- Coloured, wipeable face for the control panel of a laboratory oven, 400 a year.
- It lies on painted sheet steel. The panel is 351 mm wide and 106 mm high, and its upper and lower edges are bent with a radius of about 2 mm.
- Datum: middle of the panel's width, 51.5 mm above its lower edge; x right, y up.
- Switch at x 23, y 0: its rim, 25 wide and 32 high, must seat on the steel.
- Lamp at x 54, y -3: lens 11 mm across, also seated on the steel.
- Thermostat at x 128, y 0: a 6 mm spindle, and two M4 screws 14 mm above and below it with heads 8 mm across. A knob with a 50 mm skirt turns 1 mm in front of the steel.
- Indoor use; fingers and damp cloths touch it daily.

The knob turns only 1 mm in front of the panel, so the face has to be a thin film. Polycarbonate of 0.25 mm leaves 0.75 mm under the skirt. It is laser-cut, which needs no die for 400 a year, and stuck on.

The film measures 346 x 82 mm. That keeps it on the flat of the panel, 2.6 mm from each end and more than 8 mm from the bent edges, where a film would lift.

Switch and lamp must bear on steel, so their openings are 0.4 mm larger than rim and lens. The gap of 0.2 mm all round hardly shows.

One upright slot, 11 x 39 mm, clears the thermostat's spindle and both screw heads. The screws can then be undone without peeling the film, and the 50 mm skirt hides the slot. The film's corners have a 3 mm radius, as sharp ones catch a cloth and peel.

The switch's rocker is plain and the dial's ticks turn with the knob, so with a blank film the user couldn't tell on from off or read the setting. The film therefore carries three marks in white, with strokes 1 mm wide: an I and an O, 5 mm high, centred 21 mm above and below the switch's middle, and an index line for the dial. The I stands above, as the switch is fitted to turn on when the rocker's upper end is pressed. The line runs from 26 to 32 mm from the spindle's axis, down to the right at 45 degrees, where the first tick stands at the lowest setting. Marks and ground colour are printed on the back of clear film, where wiping can't wear them off.

CAD program (build123d, mm):

```python
"""Overlay."""

from build123d import *

SHEET = 1.52
FOOT_H = 15
DECK_Z = FOOT_H + SHEET  # top of the base
PANEL_GAP = 0.4
OVERLAY_W, OVERLAY_H, OVERLAY_T = 346, 82, 0.25
CONTROL_Z = DECK_Z + 51.5
SWITCH_X = 23
SWITCH_RIM = (32, 25, 2.2)
LAMP_X = 54
LAMP_Z = CONTROL_Z - 3
LAMP_LENS_D = 11
DIAL_X = 128
STAT_SPAN = 28
STAT_HOLE = 10

with BuildPart() as overlay:
    with BuildSketch():
        RectangleRounded(OVERLAY_W, OVERLAY_H, 3)
        with Locations((SWITCH_X, 0)):
            Rectangle(SWITCH_RIM[1] + PANEL_GAP, SWITCH_RIM[0] + PANEL_GAP, mode=Mode.SUBTRACT)
        with Locations((LAMP_X, LAMP_Z - CONTROL_Z)):
            Circle((LAMP_LENS_D + PANEL_GAP) / 2, mode=Mode.SUBTRACT)
        with Locations((DIAL_X, 0)):
            SlotCenterToCenter(STAT_SPAN, STAT_HOLE + 1, rotation=90, mode=Mode.SUBTRACT)
    extrude(amount=OVERLAY_T)
    # Printed on the back (z = 0), in white as seen from the front: I at (23, 21), O at (23, -21), index line from (146.4, -18.4) to (150.6, -22.6)

result = overlay.part
```
